Please design the top half of a small quadcopter's body, 100,000 a year. Datum: floor, centre line, midway between the rotors; y runs aft.

- Joint with the lower half: z 42.6 at the nose, 51.4 at the shoulders (y −29 to 9), 24.3 from y 22 aft.
- Folding arms turn on hollow posts, bore 3.55, at (±24.3, −44.2) and (±27.9, 41.1). Their rings end at z 49.3 and 24.0 and must be held down. The front arms' leads run inboard at z 38. 1.7 x 6 mm screws come up through the posts, heads at z 44.7 and 19.4. Two more come up at (±23, −61.5), heads at z 41.4.
- An arm puts up to 0.44 N m on its post.
- Open, the front arms point 29.5° ahead of abeam and the rear arms 32.5° behind it. They fold 110° back and 117° forward, along the body.
- A detent leaf, 16.5 mm long over its end beads, stands in the lower half beside each post, at (±17.2, −44.2) and (±20.8, 41.1), tops at z 47.0 and 23.9. It must not climb out.
- Nose: a separate visor, 2.2 mm deep along y, 56 mm wide and up to z 48.9, closes it. The nose's face passes y −79.3 at z 46 and leans 33° forward toward its top.
- On top: a GPS module, 18 x 18 x 6.4, at y 4, base at z 51.8, under a separate cover reaching from y −22 to 71, held from below by two 1.4 mm screws at y −16 and 44.
- Tail: a 33 mm wide battery passes up to z 37; a 4.4 mm button sits at z 44.3.
- Front blades sweep above z 57, within 77 mm of (±100, −87); rear blades above z 30, within 77 mm of (±100, 87).

Dry outdoor use.

The shell closes the body and also caps four loaded hinges, so stiffness belongs at the hinges and the rest can be thin. I mould it in ABS with a 1.25 mm wall and 1° of draft on the skirts.

At each hinge a 3.4 mm boss with a lead-in enters the hollow post and takes the screw. Four 1.2 mm webs round it bear on the arm's ring and hold it down. Short ribs end 0.2 mm above both ends of each detent leaf and keep it in. Two more bosses take the nose screws.

Between the hinges no screw holds the joint, which can gape under load, and the shoulders overhang the lower half by up to 13 mm. A lip of just over 1 mm under each shoulder therefore closes the opening and reaches 2 mm down inside the lower half. It covers a gap and keeps the rims in line, but doesn't clamp them. A bulkhead behind each front hinge stops at z 40, so the arm's leads pass beneath.

The GPS module sits in a well sunk in the recess for the cover, with a slot in its floor for the lead. All openings face the mould's pull except the button's hole, which takes one slide.

The part in FreeCAD (millimetres):

```python
"""Upper shell."""

import math
import FreeCAD as App
import Part
from FreeCAD import Vector

TRACK, WHEELBASE = 200, 174  # between the rotor shafts, across and fore and aft
FRONT_Z, REAR_Z = 45, 18  # motor axes: the folded arms stack
FRONT_REACH, REAR_REACH = 87, 85.5  # hinge to rotor shaft
FRONT_SWEEP, REAR_SWEEP = 29.5, 32.5  # ahead of and behind abeam
DRAFT, RIB_DRAFT, PIN_DRAFT = 1.0, 0.75, 0.6
PLAY, RIB, LEAD_IN = 0.1, 1.0, 0.3
SHELL_SCREW = (1.7, 6)
PILOT = 0.8  # of the screw's diameter
SMALL_BOSS = 3.2
SMALL_CLEAR = 1.6
SHELL_BOSS = 3.5
WALL, BACK_WALL = 1.2, 1.25
BACK = [
    (-82, 27.0, 42.6, 25.4, 46.6, 19.8, 49.5, 13.6, 47.6, 8.0, 46.2, 46.2),
    (-78, 27.9, 42.9, 26.3, 47.4, 20.0, 50.6, 13.6, 48.8, 8.0, 47.9, 48.2),
    (-70, 29.6, 44.6, 27.8, 49.4, 21.0, 52.8, 14.0, 52.1, 8.0, 51.6, 52.2),
    (-58, 31.6, 47.6, 29.9, 52.2, 22.8, 55.5, 15.0, 55.6, 8.3, 55.8, 56.3),
    (-44, 32.6, 49.2, 30.9, 53.7, 23.8, 57.0, 16.0, 58.1, 8.5, 58.7, 59.2),
    (-28, 33.1, 49.8, 31.3, 54.2, 24.4, 57.5, 16.5, 59.3, 8.7, 60.2, 60.6),
    (-19, 30.4, 50.6, 28.8, 54.4, 23.0, 57.7, 16.0, 59.8, 8.6, 60.8, 61.1),
    (-9, 26.6, 50.6, 25.2, 54.2, 20.7, 57.5, 15.0, 59.9, 8.3, 60.9, 61.2),
    (3, 23.7, 50.4, 22.5, 53.8, 18.8, 57.2, 14.0, 59.7, 8.0, 60.7, 61.0),
    (17, 22.4, 49.6, 21.3, 52.9, 17.8, 56.4, 13.3, 59.2, 7.7, 60.2, 60.5),
    (36, 22.0, 48.2, 21.0, 51.2, 17.3, 54.8, 13.0, 58.2, 7.5, 59.2, 59.5),
    (56, 21.9, 46.6, 20.8, 49.8, 16.9, 53.2, 12.8, 57.0, 7.4, 58.1, 58.4),
    (72, 21.9, 46.0, 20.8, 49.2, 16.9, 52.8, 12.8, 56.6, 7.4, 57.6, 57.9),
]
BROW, BROW_WIDTH = [(-84, 11.5, 0), (-77, 12, 0.2), (-67, 13.4, 1.0), (-59, 16.5, 1.1), (-51, 21, 0.9), (-41, 26, 0.3), (-34, 28, 0), (74, 28, 0)], 3.2
SECTION_SPANS = (0, 4.5, 11, 17, 22.5, 30.5)  # along a section, from skirt to crown
BELLY_Z = 11
HULL = [(14.8, -47.1, 5), (22.2, -17, 30), (22.2, 64.3, 0)]  # half plan at the belly: x, y, corner radius
FACE_Y, FACE_Z, FACE_LEAN, FACE_R = -79.3, 46, 33, 69  # the nose's face looks forward and down
TAIL_Y, TAIL_Z, TAIL_LEAN = 58.3, 49, 14
NOSE_SEAM, SHOULDER_SEAM, TAIL_SEAM = 42.6, 51.4, 24.3  # heights of the joint between the shells
NOTCH_Y, FENCE_Y, STEP_Y = -57.5, -30, (9, 22)  # where that joint steps
LIP_Y, LIP_LAP = (-31, 8.5), 2  # a wall under each shoulder closes it and laps inside the lower shell
BULKHEAD, BULKHEAD_Z = [(19, -59), (13.8, -54), (13.8, -36.4)], 40  # behind each front hinge; the leads pass under it
EAR = [(18, 31.5, 0), (34.5, 31.5, 6), (34.5, 56.5, 5), (18, 56.5, 0)]  # rear hinge ear
EAR_Z = (13.4, 28.3)
PANEL = [(19.8, -22.3, 2.6), (15.6, 0, 60), (14.2, 30, 200), (13.5, 60, 100), (14.2, 69, 1.5)]  # half of the spine cover
PANEL_END, PANEL_GAP = 71, 0.2
PANEL_SCREWS = [(-16, 54.6), (44, 52.4)]  # y, and the floor of the cup
PANEL_WINDOW_Y, PANEL_WINDOW = 27.5, (21, 22)  # in the seat under the cover
GPS, GPS_Y, GPS_Z = (18, 18, 6.4), 4, 51.8  # 18 mm patch module in its well
NOSE_SCREW = (23, -61.5)
FRONT_RING, REAR_RING = (-6, 4.3), (-1.5, 6)  # bottom and top of the root
RING_R = 6.5
RING_HUB = 4.0
NOTCH_DEPTH = 0.45
PRELOAD = 0.4
LEAF = (0.9, 15, 7)
LEAF_NOSE = 1.0
LEAF_X = RING_R - NOTCH_DEPTH - PRELOAD + LEAF_NOSE + LEAF[0] / 2
FRONT_LEAF_Z, REAR_LEAF_Z = 40, 16.9
PACK_HALF = 16.5
PACK_Z = (12.8, 20.5, 37)
MAIN_BOARD = (33, 79, 1.0)
MAIN_Z = 41.5
SWITCH = (6, 3.6, 3.6)
BUTTON_D = 4.4
BUTTON_FLANGE = 6.4
BUTTON_SEAT = 57.1
BUTTON_Z = MAIN_Z + MAIN_BOARD[2] + SWITCH[2] / 2
SIDES = (1, -1)


def tan(angle):
    return math.tan(math.radians(angle))


def polar(r, angle):
    return r * math.cos(math.radians(angle)), r * math.sin(math.radians(angle))


FRONT_HINGE = (TRACK / 2 - polar(FRONT_REACH, FRONT_SWEEP)[0], -WHEELBASE / 2 + polar(FRONT_REACH, FRONT_SWEEP)[1])
REAR_HINGE = (TRACK / 2 - polar(REAR_REACH, REAR_SWEEP)[0], WHEELBASE / 2 - polar(REAR_REACH, REAR_SWEEP)[1])
HINGES = [(s * x, y, z + ring[1], leaf) for (x, y), z, ring, leaf in
          ((FRONT_HINGE, FRONT_Z, FRONT_RING, FRONT_LEAF_Z), (REAR_HINGE, REAR_Z, REAR_RING, REAR_LEAF_Z)) for s in SIDES]
HINGE_WEB = 4.6  # from the ring's top down to the seat of the screw


def post(x, y, root, tip, d, draft=RIB_DRAFT):
    """A boss or core pin along z, d across at its tip and wider toward its root."""
    return pin((x, y, root), (x, y, tip), d, draft)


def pin(start, end, d, draft=0):
    """The same between any two points."""
    start = Vector(*start)
    way = Vector(*end) - start
    length = way.Length
    if draft:
        return Part.makeCone(d / 2 + length * tan(draft), d / 2, length, start, way)
    return Part.makeCylinder(d / 2, length, start, way)


def spigot(x, y, root, tip, d):
    """A post with a lead-in at its tip."""
    step = math.copysign(LEAD_IN, tip - root)
    lead = Part.makeCone(d / 2, d / 2 - LEAD_IN, LEAD_IN, Vector(x, y, tip - step), Vector(0, 0, step))
    return post(x, y, root, tip - step, d).fuse(lead)


def outline(points, z=0.0, grow=0.0):
    """A closed wire through corners (x, y) or (x, y, radius), moved outward by grow."""
    corners = [Vector(p[0], p[1], z) for p in points]
    turn = math.copysign(1, sum(a.cross(b).z for a, b in zip(corners, corners[1:] + corners[:1])))
    ends = []
    for k, corner in enumerate(corners):
        a, b = (corner - corners[k - 1]).normalize(), (corners[(k + 1) % len(corners)] - corner).normalize()
        corner = corner + Vector(a.y + b.y, -a.x - b.x, 0) * (turn * grow / (1 + a.dot(b)))
        if len(points[k]) > 2 and points[k][2]:
            r, half = max(points[k][2] + grow * math.copysign(1, a.cross(b).z * turn), 0.2), math.acos(a.dot(b)) / 2
            ends.append((corner - a * (r * math.tan(half)), corner + (b - a).normalize() * (r * (1 / math.cos(half) - 1)), corner + b * (r * math.tan(half))))
        else:
            ends.append((corner,))
    edges = []
    for k, end in enumerate(ends):
        edges.append(Part.makeLine(ends[k - 1][-1], end[0]))
        if len(end) > 1:
            edges.append(Part.Arc(*end).toShape())
    return Part.Wire(edges)


def prism(points, root, tip, draft=RIB_DRAFT, grow=0.0):
    """A rib, pad or pocket along z, with that outline at its tip."""
    if not draft:
        return Part.Face(outline(points, root, grow)).extrude(Vector(0, 0, tip - root))
    return Part.makeLoft([outline(points, root, grow + abs(tip - root) * tan(draft)), outline(points, tip, grow)], True, True)


def oblong(x, y, length, width, r=0):
    return [(x + i * length / 2, y + j * width / 2, r) for i, j in ((1, -1), (1, 1), (-1, 1), (-1, -1))]


def slab(x, y, length, width, root, tip, draft=RIB_DRAFT, r=0):
    return prism(oblong(x, y, length, width, r), root, tip, draft)


def rib(start, end, root, tip, thick=RIB, draft=PIN_DRAFT):
    """A round-ended rib along z between two points of the plan."""
    run = Vector(end[0], end[1], 0) - Vector(start[0], start[1], 0)
    bar = slab(run.Length / 2, 0, run.Length + thick, thick, root, tip, draft, thick / 2 - 0.1)
    bar = bar.rotated(Vector(0, 0, 0), Vector(0, 0, 1), math.degrees(math.atan2(run.y, run.x)))
    return bar.translated(Vector(start[0], start[1], 0))


def both_sides(half):
    return half + [(-p[0], *p[1:]) for p in half[::-1] if p[0]]


def on_side(points, side):
    return [(side * p[0], *p[1:]) for p in points]


def across(profile, half=80):
    """A side profile (y, z) run across the body."""
    wire = outline(profile)
    wire.Placement = App.Placement(Vector(-half, 0, 0), App.Rotation(Vector(1, 1, 1), 120))
    return Part.Face(wire).extrude(Vector(2 * half, 0, 0))


def row_at(rows, at):
    """The row at any station, on curves that pass through the given rows and never overshoot them."""
    rates = [[(v - u) / (b[0] - a[0]) for u, v in zip(a, b)] for a, b in zip(rows, rows[1:])]
    slopes = [rates[0], *([2 * p * q / (p + q) if p * q > 0 else 0 for p, q in zip(a, b)] for a, b in zip(rates, rates[1:])), rates[-1]]
    k = min(max(sum(r[0] <= at for r in rows) - 1, 0), len(rows) - 2)
    h = rows[k + 1][0] - rows[k][0]
    t = (at - rows[k][0]) / h
    return [(1 + 2 * t) * (1 - t) ** 2 * a + t * (1 - t) ** 2 * h * p + t * t * (3 - 2 * t) * b + t * t * (t - 1) * h * q
            for a, b, p, q in zip(rows[k], rows[k + 1], slopes[k], slopes[k + 1])]


def stations(rows, count, past=0.0):
    first, last = rows[0][0] - past, rows[-1][0] + past
    return [first + (last - first) * k / (count - 1) for k in range(count)]


def spline(points, first, last, knots):
    """A smooth cubic through points at the given knots, with first and last as its end derivatives."""
    n = len(points) - 1
    h = [b - a for a, b in zip(knots, knots[1:])]
    rates = [(q - p) * (1 / d) for p, q, d in zip(points, points[1:], h)]
    # slopes at the knots, from a tridiagonal system
    ratio, known = [0.0], [first]
    for i in range(1, n):
        pivot = 2 * (h[i - 1] + h[i]) - h[i] * ratio[-1]
        known.append((rates[i - 1] * (3 * h[i]) + rates[i] * (3 * h[i - 1]) - known[-1] * h[i]) * (1 / pivot))
        ratio.append(h[i - 1] / pivot)
    slopes = [last]
    for i in range(n - 1, -1, -1):
        slopes.append(known[i] - slopes[-1] * ratio[i])
    slopes = slopes[::-1]
    poles = [points[0], points[0] + slopes[0] * (h[0] / 3)]
    for i in range(1, n):
        a = points[i] + slopes[i] * (h[i] / 3)
        b = points[i + 1] - slopes[i + 1] * (h[i] / 3)
        poles.append(a - (b - a) * (h[i - 1] / h[i]))
    poles += [points[n] - slopes[n] * (h[-1] / 3), points[n]]
    curve = Part.BSplineCurve()
    curve.buildFromPolesMultsKnots(poles, [4] + [1] * (n - 1) + [4], [float(k) for k in knots], False, 3)
    return curve


def shell_section(rows, y, inset, skirt):
    """A section of the back, inset below the skin, with a drafted skirt that runs to the height skirt."""
    def points(at):
        r = row_at(rows, at)
        return [Vector(x, 0, z) for x, z in zip((*r[1:11:2], 0), (*r[2:11:2], r[11]))]

    here, ahead, behind = points(y), points(y - 1), points(y + 1)
    ways = [Vector(0, 0, 1), *((b - m).normalize() + (m - a).normalize() for a, m, b in zip(here, here[1:], here[2:])), Vector(-1, 0, 0)]
    normals = [Vector(w.z, 0, -w.x).normalize() for w in ways]
    half = [p - n * (inset * math.hypot(1, n.dot(b - a) / 2)) + Vector(0, y, 0) for p, n, a, b in zip(here, normals, ahead, behind)]
    whole = half + [Vector(-p.x, y, p.z) for p in half[-2::-1]]
    spans = [*SECTION_SPANS, *(2 * SECTION_SPANS[-1] - s for s in SECTION_SPANS[-2::-1])]
    pace = (half[1] - half[0]).Length / SECTION_SPANS[1]
    tangents = [Vector(-2 * tan(DRAFT), 0, s) * pace for s in SIDES]
    crown = spline(whole, *tangents, spans)
    _, crease, depth = row_at(BROW, y)
    steps = [spans[-1] * k / 24 for k in range(25)]
    marks = [crown.value(u) for u in steps]
    sunk = [p - Vector(0, 0, depth * math.exp(-((abs(p.x) - crease) / BROW_WIDTH) ** 2) * (0 < k < 24)) for k, p in enumerate(marks)]
    crown = spline(sunk, *tangents, steps)
    right, left = (Vector(s * (half[0].x + abs(half[0].z - skirt) * tan(DRAFT)), y, skirt) for s in SIDES)
    return Part.Wire([Part.makeLine(right, whole[0]), crown.toShape(), Part.makeLine(whole[-1], left), Part.makeLine(left, right)])


def back(inset=0.0):
    sections = [shell_section(BACK, y, inset, BELLY_Z - inset) for y in stations(BACK, 33, inset / 4)]
    return Part.makeLoft(sections, True, False, False, 8)


def ear(side, root, tip, inset=0.0):
    box = prism(on_side(EAR, side), root, tip, 2 * DRAFT, -inset - 0.2)
    rim = [e for e in box.Edges if e.CenterOfMass.z > tip - 0.01]
    return box.makeFillet(1.8 - inset, [e for e in rim if abs(e.CenterOfMass.x) > EAR[0][0] + 3])


def before_face(depth=0.0):
    """All that lies ahead of the nose's face, or of a face so much deeper."""
    wide, low, high = 40, 20, 80
    y = FACE_Y + depth + (FACE_Z - low) * tan(FACE_LEAN)
    side = y + FACE_R - math.sqrt(FACE_R ** 2 - wide ** 2)
    rim = Part.Wire([Part.Arc(Vector(-wide, side, low), Vector(0, y, low), Vector(wide, side, low)).toShape(),
                     *Part.makePolygon([Vector(wide, side, low), Vector(wide, -140, low), Vector(-wide, -140, low), Vector(-wide, side, low)]).Edges])
    return Part.Face(rim).extrude(Vector(0, (low - high) * tan(FACE_LEAN), high - low))


def behind_tail(depth=0.0):
    return across([*((TAIL_Y - depth + (TAIL_Z - z) * tan(TAIL_LEAN), z) for z in (0, 80)), (120, 80), (120, 0)])


def under_upper_seam():
    return across([(-130, NOSE_SEAM), (NOTCH_Y - 1, NOSE_SEAM), (NOTCH_Y + 0.5, SHOULDER_SEAM - 1.4, 1.5), (FENCE_Y, SHOULDER_SEAM - 1.1), (-10, SHOULDER_SEAM),
                   (STEP_Y[0], SHOULDER_SEAM), (STEP_Y[1], TAIL_SEAM),
                   (120, TAIL_SEAM), (120, -30), (-130, -30)])


def panel(grow=0.0):
    return prism(both_sides(PANEL + [(0, PANEL_END, 60)]), 50, 70, 0, grow)


def recess(depth=0.0):
    """The seat of the spine cover, with the GPS well and the two screw cups sunk in it."""
    sunk = [slab(0, GPS_Y, GPS[0] + 0.6 + 2 * depth, GPS[1] + 0.6 + 2 * depth, 65, GPS_Z - 1.1 * depth, DRAFT, 0.5 + depth)]
    sunk += [post(0, y, 65, z - depth, SMALL_BOSS + 0.4 + 2 * depth, DRAFT) for y, z in PANEL_SCREWS]
    return panel(PANEL_GAP + depth).cut(back(depth).translated(Vector(0, 0, -WALL))).fuse(sunk)


def bay_mouth(half, root, tip):
    return slab(0, 68, 2 * half, 24, root, tip, DRAFT)


def button_hole():
    return pin((0, 66, BUTTON_Z), (0, BUTTON_SEAT - 1, BUTTON_Z), BUTTON_D + 0.25, RIB_DRAFT)


def leaf_ends(x, y):
    return [(x - math.copysign(LEAF_X, x), y + s * LEAF[1] / 2) for s in SIDES]


def shoulder_walls(roof):
    """The lip that follows the inside of the lower shell's rim, and the bulkheads behind the front hinges."""
    tip = SHOULDER_SEAM - LIP_LAP
    outer = (tip - BELLY_Z) * tan(DRAFT) - WALL - PLAY
    lip = prism(both_sides(HULL), roof, tip, DRAFT, outer).cut(prism(both_sides(HULL), tip - 1, roof + 1, PIN_DRAFT, outer - RIB - 0.15))
    walls = lip.common(slab(0, sum(LIP_Y) / 2, 60, LIP_Y[1] - LIP_Y[0], roof + 1, tip - 1)).Solids
    (x0, y0, _), (x1, y1, _) = HULL[:2]
    start = (x0 + (x1 - x0) * (LIP_Y[0] - y0) / (y1 - y0) + outer - RIB / 2, LIP_Y[0] + 0.3)
    for s in SIDES:
        corners = on_side(BULKHEAD + [start], s)
        walls += [rib(a, b, roof, z, RIB + k * 0.06) for k, (a, b, z) in enumerate(zip(corners, corners[1:], (BULKHEAD_Z + 0.5, BULKHEAD_Z, tip + 0.3)))]
    return walls


roof, pilot = 63, PILOT * SHELL_SCREW[0]

room = back(BACK_WALL).cut([behind_tail(BACK_WALL), recess(BACK_WALL)])
room = room.cut(slab(0, BUTTON_SEAT + 2.5, BUTTON_FLANGE + 2, 5, roof, BUTTON_Z - BUTTON_FLANGE / 2, 0))
room = room.fuse([ear(s, TAIL_SEAM - 2, EAR_Z[1] - BACK_WALL, BACK_WALL) for s in SIDES])

posts = []
for x, y, top, leaf in HINGES:
    root = roof if y < 0 else EAR_Z[1] + 1
    posts.append(spigot(x, y, root, top - HINGE_WEB + WALL, SHELL_BOSS - 0.1))
    # four webs keep the arm's ring down
    posts += [slab(x, y, *size, root, top + 0.02) for size in ((2 * RING_HUB - 0.4, WALL), (WALL, 2 * RING_HUB - 0.4))]
    for u, v in leaf_ends(x, y):
        posts.append(slab(u + (y > 0) * math.copysign(0.6, x), v - (y > v > 0) * 0.5, 2.4, WALL + (y > v > 0), roof, leaf + LEAF[2] + 0.2))
posts += [post(s * NOSE_SCREW[0], NOSE_SCREW[1], roof, NOSE_SEAM, SHELL_BOSS) for s in SIDES]
posts += shoulder_walls(roof)
bosses = posts[0].multiFuse(posts[1:]).removeSplitter()
bosses = bosses.common(back(WALL / 2).fuse([ear(s, BELLY_Z + 5, EAR_Z[1] - WALL / 2, WALL / 2) for s in SIDES]))

shell = back().cut([behind_tail(), recess()])
shell = shell.fuse([ear(s, TAIL_SEAM - 1, EAR_Z[1]) for s in SIDES])
shell = shell.cut(room)
below = under_upper_seam().cut(slab(0, GPS_Y, GPS[0] + 6, GPS[1] + 6, roof, MAIN_Z, 0))
shell = shell.cut([below, before_face(), bay_mouth(PACK_HALF + 0.3, BELLY_Z, PACK_Z[2] + 0.3)])
shell = shell.fuse(bosses.Solids)

seats = [(x, y, top - HINGE_WEB + WALL) for x, y, top, _ in HINGES] + [(s * NOSE_SCREW[0], NOSE_SCREW[1], NOSE_SEAM) for s in SIDES]
holes = [post(x, y, z - 1, z + SHELL_SCREW[1] - 0.4, pilot, 0) for x, y, z in seats]
holes += [post(0, y, z - 2, z + 1, SMALL_CLEAR, 0) for y, z in PANEL_SCREWS]
holes += [slab(0, GPS_Y + GPS[1] / 2 - 2.5, 11, 4.4, GPS_Z - 2, GPS_Z + 1, 0, 1), button_hole()]
holes += [slab(0, PANEL_WINDOW_Y, *PANEL_WINDOW, GPS_Z, roof, PIN_DRAFT, 3)]
shell = shell.cut(holes)

result = shell.removeSplitter()
Part.show(result)
```
